A gearmotor drives a wheel axle through a sliding D joint with 0.12 mm of play. Something has to put the motor on the axle's centre more closely than that, or the gearbox will be forced sideways. That is this part.

Take the motor's face as datum. Its boss is 12 mm across and 6 mm high. Round it is the end of the axle's bearing seat, a 19 mm bore in an aluminium plate. A snap ring with a 16.1 mm bore closes the space 6.5 mm from the face. The axle's head, 12.5 mm across, turns with its end at the same 6.5 mm and must not be rubbed.

Three screws elsewhere carry the motor's weight and torque. The place is dry and closed, from −10 °C up to a motor can at 90 °C. We need 200 a year.

It only has to locate, so a plain ring will do, turned from 6061-T6. That expands with the aluminium seat as the motor warms.

The outside is 18.98 mm, 0.02 under the seat, and the bore is 12.05, 0.05 over the boss. Together they allow 0.07 mm, less than the 0.12 in the D joint, so the shaft stays free. Outside and bore are cut in one chucking, because any runout between them would use up that margin.

At 6.3 mm long it is shut in between motor and snap ring with 0.2 mm to spare. The far end's bore has a 0.4 mm chamfer, which opens it to 12.85 mm. If the ring drifts against the snap ring, the turning 12.5 mm head still runs clear. The other chamfers, also 0.4, help it onto the boss and into the seat.

The part in CadQuery (millimetres):

```python
"""Pilot ring. The gearmotor's face on z = 0, the snap ring at +z."""

import cadquery as cq

PILOT_L, PILOT_PLAY, PILOT_BORE = 6.3, 0.02, 12.05  # centres the gearmotor's boss in the bearing seat
LEAD_IN = 0.4
BEARING_D = 19


def ring(outer, bore, height):
    return cq.Workplane("XY").circle(outer / 2).circle(bore / 2).extrude(height)


d = BEARING_D - PILOT_PLAY
pilot = (
    ring(d, PILOT_BORE, PILOT_L)
    .faces(">Z")
    .edges()
    .chamfer(LEAD_IN)
    .faces("<Z")
    .edges(cq.selectors.RadiusNthSelector(0))
    .chamfer(LEAD_IN)
)

result = pilot
```
